Each of the four legs of a robot station's table stands on a bought levelling foot. This part joins leg and foot.

- Leg: steel tube 50 mm square, wall 2 mm, outer corner radius 4 mm. Its open lower end is 60 mm above the floor.
- Foot: M12 stud on the leg's axis. The top of the stud is 85 mm above the floor; the foot's hexagon reaches up to 24 mm.
- A locknut 10.8 mm high must fit under the part, and the leg must still be able to come down by 10 mm.
- Load: the station weighs up to 150 kg and may rock on two legs, so 750 N a leg, with small side forces when the robot speeds up.
- Dry hall; the frame is coated as a whole.
- 400 a year.

The part has to close the tube, carry 750 N and hold an M12 stud upright. Mild steel S235 welds straight to the leg. The blank is laser-cut, then drilled and tapped.

The thickness is 12 mm, one thread diameter, which holds the stud firmly against side forces. Of the 36 mm between the foot's hexagon and the leg, 36 - 12 - 10.8 = 13.2 mm remain for lowering, against the 10 asked. The thread goes right through, so the stud can rise into the hollow leg.

The outline is 49 mm square with the tube's own corner radius of 4 mm. It lies 0.5 mm inside the tube all round: it still bears on 1.5 mm of the 2 mm wall, and the small step gives the weld a corner to run in.

The model, in OpenSCAD:

```openscad
// Foot plate. Origin on the stud's axis in the underside, 48 mm above the floor; the upper face, z = 12, is welded to the leg.

$fn = 96;

TUBE = 50;
TUBE_R = 4;
FOOT_T = 12;

m = 12;
t = FOOT_T;
eps = 0.01;


module slab(size, r) {
    linear_extrude(size[2])
        offset(r)
            square([size[0] - 2 * r, size[1] - 2 * r], center = true);
}


difference() {
    slab([TUBE - 1, TUBE - 1, t], TUBE_R);
    translate([0, 0, -eps])
        cylinder(d = m, h = t + 2 * eps);
}
```
